When an oven's chamber is slid into its cabinet, something must halt it where its front bolts line up with their holes. One small stop in each of two steel channels does this.

Measured from the middle of the front foot in its final place:

- The foot stands on a ceramic spacer, 24 in diameter and 15 high, which slides on the channel's floor.
- The steel foot above it is 30 in diameter and begins 12 above that floor. It gets hot and must not touch the stop.
- The spacer should meet the stop when the foot is 0.2 too far forward, which the bolt's slot still allows.
- The channel's floor is flat for 28 across, between its bends, and ends 30 ahead of the foot's middle.
- A fitter's push can reach 300 N on one stop.

Make 1,200 a year.

The spacer's front lies 12 mm ahead of the foot's middle, so the stop's face belongs at 12.2. A plain block is enough: 24 × 12 × 6, laser cut from 6 mm S235, which welds to the steel channel. Its corners are rounded by 2.

Height is the size that matters. The steel foot overhangs the spacer by 3 mm all round, and a stop higher than 12 would be struck by the foot first and then lead heat into the cabinet. At 6 mm the block meets only ceramic and passes 6 mm below the foot.

It is as wide as the spacer, 24, and so lies on the flat of the channel with 2 mm to spare at each bend. Its length of 12 ends at 24.2, which leaves 5.8 mm of channel for a weld in front. A push of 300 N at the block's top edge lifts its near side with only 300 × 6 / 12 = 150 N.

The model, in CadQuery:

```python
"""Skid stop.

The origin is the middle of its underside, on the channel's floor, 18.2 ahead of the foot's middle; x runs across the channel and y along it.
"""

import cadquery as cq

BAR_T = 6
SKID_STOP = (24, 12, BAR_T)


def flat(w, h, t, r=1):
    return (
        cq.Workplane("XY")
        .box(w, h, t, centered=(True, True, False))
        .edges("|Z")
        .fillet(r)
    )


result = flat(*SKID_STOP, 2)
```
